Moist air is drawn from a wafer-washing bowl through a hose of 50 mm bore, and a connector is needed at each end of that hose. At the bowl, 440 mm outside with a 1.5 mm stainless wall, the connector lies radially with its axis 50 mm above the floor; inside, everything within 165 mm of the bowl's axis belongs to the spinning table, and outside, the hose starts its bend 260 mm from that axis and needs 30 mm of grip. At the other end it passes through a 4 mm stainless plate into a duct of 96 mm bore, 16 mm above the duct's axis, with a mesh 67 mm beyond the plate. Spray and run-off must stay in the bowl, and whatever condenses in the rising hose must drain back; 120 pieces a year.

Both ends of the hose take the same piece of 50 × 1.5 mm tube in 316, sawn square at one end and at 30° at the other. The hose slips straight over it, and its wall matches the bowl's 1.5 mm sheet for welding.

The slanted end goes into the bowl with its long side up. The top then overhangs the bottom by 50 × tan 30° = 29 mm, and hoods the mouth against falling drops. The bottom edge still stands nearly 10 mm inside the wall, so water running down the wall passes the opening, while condensate from the hose drips off into the bowl. The long side ends 180 mm from the bowl's axis, 15 mm clear of the table's room.

Outside, the tube stands 35 mm off the wall: 30 mm for the hose and 5 mm for the weld. It ends 5 mm before the hose starts to bend. At the duct the slant isn't needed, but it does no harm and saves a second part.

The part in OpenSCAD (millimetres):

```openscad
// Exhaust stub. The inner end is mitred: its long side hoods the mouth.
// y points up. At the bowl, z = 0 lies 210 mm from the bowl's axis and z points toward it;
// at the duct, z = 0 is the plate's face on the duct's side and z points into the duct.

$fn = 192;

EXHAUST_D = 50;
STUB_WALL = 1.5;
STUB_L = 45;
STUB_RISE = 30;
STUB_MITRE = 30;
eps = 0.1;

// Round tube along z.
module tube(d, start, end, bore) {
    translate([0, 0, start])
        linear_extrude(height = end - start)
            difference() {
                circle(d = d);
                circle(d = bore);
            }
}

module exhaust_stub() {
    difference() {
        tube(EXHAUST_D, -STUB_L, STUB_RISE + eps, bore = EXHAUST_D - 2 * STUB_WALL);

        // Mitre, hinged on the top of the long side
        translate([0, EXHAUST_D / 2, STUB_RISE])
            rotate([STUB_MITRE, 0, 0])
                translate([-EXHAUST_D, -2 * EXHAUST_D, 0])
                    cube([2 * EXHAUST_D, 3 * EXHAUST_D, EXHAUST_D]);
    }
}

exhaust_stub();
```
